Up to three loose brass trim weights, 24 g each and 24 mm long together, sit on the stem of an optical sensor. Something must clamp them against the sensor's body so they don't rattle. The stem is M10 × 1 and 30 mm long, so 6 mm is left for it.

Behind the stem runs a 2.5 mm cable that ends in a larger plug, which stays on. The assembled sensor then slides into a 25 mm bore. It works in sea water to 200 m, and the only load is the weights and handling. Make 20 a year, to be tightened with an ordinary spanner.

A standard nut would have to pass over the plug, so this one is slit. The 3 mm slot runs from the thread out through one flat, and the nut drops sideways over the 2.5 mm cable before it is screwed on. The slot takes about a tenth of the thread's circumference, which is harmless when the nut holds only 72 g of weights.

It is 5 mm high, which fits the 6 mm of stem and gives five turns of the 1 mm pitch. The hexagon is 17 mm across flats and 19.6 across corners, so it clears the 25 mm bore and takes a common spanner.

Brass matches the weights, so they do not corrode each other. Hexagon bar already has the flats: saw, tap, slit and tumble.

The model, in OpenSCAD:

```openscad
// Payload nut. M10 x 1, slit through one flat.

$fn = 96;

SENSOR_STEM = [10, 30];
PAYLOAD_RING = [10.3, 24, 8];
PAYLOAD_NUT = [17, 5];  // across flats and height
CABLE_SLOT = 3;  // rings and nut are slit, so that they go on over the 2.5 mm cable behind the stem

eps = 0.01;

module hexagon(af, high) {
    cylinder(r = af / sqrt(3), h = high, $fn = 6);
}

// A flat-bottomed hole, open at both ends.
module bore(d, depth) {
    translate([0, 0, -eps])
        cylinder(d = d, h = depth + 2 * eps);
}

// From the bore out toward +y.
module cable_slot(long) {
    translate([-CABLE_SLOT / 2, 0, -eps])
        cube([CABLE_SLOT, PAYLOAD_RING[1], long + 2 * eps]);
}

af = PAYLOAD_NUT[0];
high = PAYLOAD_NUT[1];

difference() {
    hexagon(af, high);
    bore(SENSOR_STEM[0], high);
    cable_slot(high);
}
```
